Background: one phase of a 10 kV transformer coil is wound in two halves, later cast together in resin. This is the upper half. Datum: the coil's mid-height and the centre of its front round.

- 386 turns at 13.6 V each, 33.3 A; tappings also after 368 and 350 turns.
- It is wound on a glass-covered former of radius 178 about two centres 115 apart.
- The mould's outer wall is at radius 213, and at the front 248 out over a width of 110; keep at least 3 of resin inside it. The casting ends at height 417; keep 30 of resin there.
- The lower half stands below this one, its turns from height −15 down; keep 25 between their turns.
- Leads end on the backs of brass inserts 18 across. The terminal is at x 0, height 346, 239 in front of the datum. The tappings, for 386, 368 and 350 turns in that order, are at x −25, heights 65, 13 and −39, 234 in front.
- Under 1000 V between neighbouring layers.
- No joint among the turns.
- 900 a year.

Voltage between layers settles the form. A single block of 386 turns in nine layers would put 2 × 43 × 13.6 = 1170 V between neighbours. Two sections in series, each 170 high with at most 22 turns a layer, bring that to about 600 V.

The conductor is one enamelled copper strip, 7.1 × 3, wound without a break: 33.3 / 21.3 = 1.6 A/mm². Nine layers fill radius 178 to 209.

The terminal's section holds 196 turns and the other 190, whose last two layers have 18 turns each. The ends of layers 9, 8 and 7 are thus the three tappings. Two of them are loops of the same strip, so brazing is needed only at the inserts.

Leads leave a section's end by 8 mm before they turn forward, then run in front of the turns. The tapping leads are set 5 mm to one side or the other of their column, so that they pass the other inserts' leads.

The model, in CadQuery:

```python
"""Upper HV winding. The origin is at the coil's mid-height, 45 behind the centre of its front round; the front looks toward -y."""

import math
import cadquery as cq

FRONT_C = -45
REAR_C = 70
HV_R = 213
HV_BORE_R, RESIN_T = 174, 4
PANEL_Y = -293
SECTION_H, SECTION_GAP, TAP_GAP = 170, 20, 30  # two sections in series in each half; the last gap lies between the halves
SECTION_IN, SECTION_OUT = HV_BORE_R + RESIN_T, HV_R - RESIN_T
STRIP_W, STRIP_T = 7.1, 3  # enamelled, with glass cloth between its layers
END_LAYERS = (22, 22, 22, 22, 22, 22, 22, 21, 21)  # turns in each layer of a terminal's section, from the bore outward
LAYERS = len(END_LAYERS)
TAPPED_Z = TAP_GAP / 2 + SECTION_H / 2  # the sections' middles
END_SECTION_Z = TAPPED_Z + SECTION_H + SECTION_GAP
CROSSOVER_Z = (TAPPED_Z + END_SECTION_Z) / 2
TERMINAL_BOSS_H, TERMINAL_Z = 23, 346
TAP_BOSS_H, TAP_X, TAP_PITCH = 18, 25, 52
TERMINAL_Y, TAP_Y = PANEL_Y - TERMINAL_BOSS_H, PANEL_Y - TAP_BOSS_H
TAPS = [(side * TAP_X, (row - side / 4) * TAP_PITCH) for side in (-1, 1) for row in (1, 0, -1)]  # left: upper half; right: lower half
TAP_LAYERS = (9, 8, 7)
UPPER_LANES = (-5, 5, 5)
LEAD_RISE, LEAD_Y, LEAD_LAP = 8, -266, 20  # clear of a section's end; clear of its face; along an insert's back
INSERT_L = 32
RIGHT = (1, 0, 0)


def bent_strip(points, width, thick, bend):
    """Flat stock along (y, z) points of its middle plane."""
    path = cq.Wire.makePolygon([cq.Vector(0, y, z) for y, z in points]).fillet(bend + thick / 2)
    (y0, z0), (y1, z1) = points[:2]
    plane = cq.Plane(origin=(0, y0, z0), xDir=RIGHT, normal=(0, y1 - y0, z1 - z0))
    return cq.Workplane(plane).rect(width, thick).sweep(path)


def oblong(r):
    return (
        cq.Workplane("XY")
        .pushPoints([(0, (FRONT_C + REAR_C) / 2)])
        .slot2D(REAR_C - FRONT_C + 2 * r, 2 * r, 90)
    )


def ring(inside, outside, height):
    return outside.extrude(height / 2, both=True).cut(inside.extrude(height / 2, both=True))


def layer_y(layer, x):
    """Where a lead at x leaves a layer at the coil's front; the first layer lies at the bore."""
    r = SECTION_IN + (layer - 0.5) * (SECTION_OUT - SECTION_IN) / LAYERS
    return FRONT_C - math.sqrt(r ** 2 - (abs(x) + STRIP_W / 2) ** 2)


def lead_path(y, section_z, end, face_y, z):
    """From the first or last turn of a layer at y, out of the section's upper (1) or lower (-1) end, and behind the mould's front wall to the back of the insert at z."""
    start, back = section_z + end * SECTION_H / 2, face_y + INSERT_L + STRIP_T / 2
    clear = start + end * LEAD_RISE
    lap = math.copysign(LEAD_LAP, z - clear)
    return (y, start), (y, clear), (LEAD_Y, clear), (LEAD_Y, z - lap), (back, z - lap), (back, z + lap / 2)


side = 1
taps = TAPS[:3]
lanes = UPPER_LANES

end_z, tapped_z, crossing = side * END_SECTION_Z, side * TAPPED_Z, side * CROSSOVER_Z
first, last, half_gap = layer_y(1, 0), layer_y(LAYERS, 0), side * SECTION_GAP / 2
start = lead_path(first, end_z, side, TERMINAL_Y, side * TERMINAL_Z)
crossover = (last, crossing + half_gap), (last, crossing), (first, crossing), (first, crossing - half_gap)
tap_leads = [(x + lane, lead_path(layer_y(layer, x + lane), tapped_z, -side if layer % 2 else side, TAP_Y, z))
             for (x, z), layer, lane in zip(taps, TAP_LAYERS, lanes)]
section = ring(oblong(SECTION_IN), oblong(SECTION_OUT), SECTION_H)
winding = section.translate((0, 0, end_z)).union(section.translate((0, 0, tapped_z)))
for x, path in ((0, start), (0, crossover), *tap_leads):
    winding = winding.union(bent_strip(path, STRIP_W, STRIP_T, STRIP_T).translate((x, 0, 0)))  # each is drawn as one strip, without its glass sleeve or a loop's second leg

result = winding
```
